Two optical barrels lie side by side in a transceiver, and each cable plug pushes its barrel rearward with about 6 N. Something must stop them, and it has to go in from above after the barrels are in place.

Datum: the barrels' axes, at y ±3.125; x rearward, mm. Each barrel has a 4.4 flange ending at x 3.6, then a 3.2 neck. A rubber gasket presses on the part's rear, at x 4.6. The housing's pocket is 12.2 wide, starts at x 2.9, and has its floor 2.95 below the axes. Behind x 4.6 it narrows to 11.1 or less, which gives a step to lean on. The lid is 3.15 above the axes. A latch lever 3.6 wide dips in from above in the middle, back to x 3.8 and down to 2.7 above the axes. We build 500,000 modules a year, one piece in each.

Dropping in from above over two necks asks for a fork. Its slots are 3.3 mm wide, open downward, and end in a half-round on the barrels' axes. That leaves 0.55 mm of each flange bearing on either side.

The plate is 1.0 mm thick and fills the space between flange and gasket. At 11.8 mm wide it overlaps the housing's step by at least 0.35 mm a side, and there the push goes into the housing. It stands 6 mm tall, 0.1 below the lid, so it needs no fastening.

A lip along the top reaches forward over the flanges to x 2.9, and a notch in the middle clears the latch lever.

I cast it in zinc with nickel. The parting is at the rear face and the sides draw in by 1° towards the front, so a plain two-part tool makes it with no undercut.

The model, in FreeCAD:

```python
"""Optics retainer. A fork that drops behind the flanges of both barrels, notched for the latch lever.

x runs rearward, as in the brief; z = 0 lies 5.85 mm below the barrels' axes.
"""

import math

import FreeCAD as App
import Part
from FreeCAD import Vector

EDGE_R = 0.4
FLOOR = 2.9
DECK = 8.9
DRAFT = 2
PLAY = 0.1
PORT_Y = 6.25 / 2
PORT_Z = 5.85
NECK_D = 3.2
BULKHEAD = 2.9
RETAINER_X, RETAINER_HALF, RETAINER_LIP = (3.6, 4.6), 5.9, 0.7
TAIL_X = 3.8
POCKET_HALF = 2.05
TAIL_ROOM = 0.7


def block(xs, ys, zs):
    size = [abs(b - a) for a, b in (xs, ys, zs)]
    return Part.makeBox(*size, Vector(min(xs), min(ys), min(zs)))


def line(a, b):
    return Part.LineSegment(a, b).toShape()


def arc(a, b, c):
    return Part.Arc(a, b, c).toShape()


half = RETAINER_HALF
thickness = RETAINER_X[1] - BULKHEAD
neck = NECK_D + PLAY
spread = thickness * math.tan(math.radians(DRAFT / 2))


def plate_outline(x, inset):
    side, floor, deck = half - inset, FLOOR + inset, DECK - inset
    # The centres of the rounded corners
    cy, cz = half - EDGE_R, FLOOR + EDGE_R
    d = (EDGE_R - inset) * math.sqrt(0.5)
    p1 = Vector(x, -side, deck)
    p2 = Vector(x, -side, cz)
    p3 = Vector(x, -cy, floor)
    p4 = Vector(x, cy, floor)
    p5 = Vector(x, side, cz)
    p6 = Vector(x, side, deck)
    return Part.Wire([
        line(p1, p2),
        arc(p2, Vector(x, -cy - d, cz - d), p3),
        line(p3, p4),
        arc(p4, Vector(x, cy + d, cz - d), p5),
        line(p5, p6),
        line(p6, p1),
    ])


def slot_outline(x, y, r):
    p1 = Vector(x, y - r, 0)
    p2 = Vector(x, y + r, 0)
    p3 = Vector(x, y + r, PORT_Z)
    p4 = Vector(x, y - r, PORT_Z)
    return Part.Wire([
        line(p1, p2),
        line(p2, p3),
        arc(p3, Vector(x, y, PORT_Z + r), p4),
        line(p4, p1),
    ])


# Sketched on the rear face, at x 4.6, and drafted forward
plate = Part.makeLoft(
    [plate_outline(RETAINER_X[1], 0), plate_outline(BULKHEAD, spread)], True, True
)

# The slots widen towards the front
slots = [
    Part.makeLoft(
        [slot_outline(RETAINER_X[1], y, neck / 2), slot_outline(BULKHEAD, y, neck / 2 + spread)],
        True,
        True,
    )
    for y in (PORT_Y, -PORT_Y)
]

retainer = (
    plate.cut(slots[0])
    .cut(slots[1])
    .cut(block((BULKHEAD, RETAINER_X[0]), (-half, half), (FLOOR, DECK - RETAINER_LIP)))
    .cut(block((BULKHEAD, TAIL_X + 0.2), (-POCKET_HALF, POCKET_HALF), (DECK - TAIL_ROOM, DECK)))
    .removeSplitter()
)

result = retainer
Part.show(result)
```
